- Carries the bearing hub and turning motor of a slide stainer's turret, which swings an arm over a ring of vessels.
- Datum: turret axis; x towards the motor.
- Four pillars of 8 mm across flats, above and below, joined by M4 studs at radius 91, at 45° and every 90°.
- Hub, put in from above: 50 mm spigot, 74 mm flange, M4 screws at radius 31, at 45° and every 90°.
- NEMA 17 motor on top, shaft down, at x 72.9: pilot 22 mm, M3 screws 31 mm square. It must shift about 2 mm each way along x to tighten the belt. Its cable leads below.
- Home switch underneath: one M3 screw at (10.8, -61.1).
- Room: radius 114, inside a basin's wall.
- Worst load: a rack jams on the way up and the lift drags the turret down with 408 N, 233 mm from the axis.
- Dry, 10 to 40 °C. 150 a year.

All interfaces lie on two parallel faces, so a flat disc is enough. I laser-cut it from 6 mm aluminium 6061-T6 and drill and tap the small holes in a jig.

- A radius of 102 mm leaves material outside the pillars and 12 mm to the basin.
- In a jam, the two pillars nearest the load take up to 408 x 233 / 129 + 204 = 940 N. Across the hub's screw holes, 42 mm further in, that bends the plate with about 940 x 42 / 1,000 = 40 MPa. 6061-T6 yields at about 270 MPa.
- The 50.4 mm bore lets the hub's spigot in with 0.2 mm around it. At 6 mm thick, the M4 threads for its flange have 6 / 0.7 = 8.6 turns, so no nuts are needed below.
- The motor's pilot sits in a slot of 26 x 23 mm, which gives 2 mm of travel each way. Its screws run in 8 x 4.5 mm slots.
- A 16 mm hole beside the motor passes its cable.

CAD program (FreeCAD, mm):

```python
"""Drive plate."""

import math
import FreeCAD as App
import Part
from FreeCAD import Vector

CLEAR = {2.5: 2.7, 3: 3.4, 4: 4.5, 5: 5.5, 6: 6.6}  # clearance holes


def polar(r, degrees, z=0):
    return Vector(r * math.cos(math.radians(degrees)), r * math.sin(math.radians(degrees)), z)


def grid(dx, dy, x=0, y=0):
    return [Vector(x + i * dx / 2, y + j * dy / 2, 0) for i in (-1, 1) for j in (-1, 1)]


PILLARS = [polar(91, 45 + 90 * k) for k in range(4)]
FOOT_H = 20
CHASSIS_T = 4
FLOOR_Z = FOOT_H + CHASSIS_T
PLATE6 = 6
LOW_PILLAR = 50
DRIVE_R = 102
DRIVE_Z = FLOOR_Z + LOW_PILLAR
HUB_D = 50
HUB_SCREWS = [polar(31, 45 + 90 * k) for k in range(4)]
FLAG_R = 57
STOP_ANGLE = -92
CENTRES = 72.9
NEMA17 = grid(31, 31)
TURN_SENSOR = App.Placement(Vector(0, 0, 0), App.Rotation(Vector(0, 0, 1), STOP_ANGLE + 12)) * App.Placement(
    Vector(FLAG_R + 1, 0, DRIVE_Z), App.Rotation(Vector(0, 1, 0), 180)
)
DRIVE_PORT = Vector(76, -46, 0)


def holes(points, d):
    """Cutters for round holes through the plate."""
    return [Part.makeCylinder(d / 2, PLATE6, point) for point in points]


def slot(centre, length, width):
    """Cutter for a slot along x through the plate, length over the round ends."""
    r = width / 2
    a = length / 2 - r
    p1, p2 = centre + Vector(-a, -r, 0), centre + Vector(a, -r, 0)
    p3, p4 = centre + Vector(a, r, 0), centre + Vector(-a, r, 0)
    edges = [
        Part.LineSegment(p1, p2).toShape(),
        Part.Arc(p2, centre + Vector(a + r, 0, 0), p3).toShape(),
        Part.LineSegment(p3, p4).toShape(),
        Part.Arc(p4, centre + Vector(-a - r, 0, 0), p1).toShape(),
    ]
    return Part.Face(Part.Wire(edges)).extrude(Vector(0, 0, PLATE6))


def on(place, points):
    """Points of a placed piece, seen from above."""
    placed = [place.multVec(point) for point in points]
    return [Vector(point.x, point.y, 0) for point in placed]


cutters = holes([Vector(0, 0, 0)], HUB_D + 0.4)
cutters += holes(HUB_SCREWS, 4)
cutters += holes(PILLARS, CLEAR[4])
cutters += holes([DRIVE_PORT], 16)
cutters += holes(on(TURN_SENSOR, [Vector(-4, 0, 0)]), 3)

motor = Vector(CENTRES, 0, 0)
cutters.append(slot(motor, 26, 23))
cutters += [slot(motor + point, 8, 4.5) for point in NEMA17]

result = Part.makeCylinder(DRIVE_R, PLATE6).cut(cutters)
Part.show(result)
```
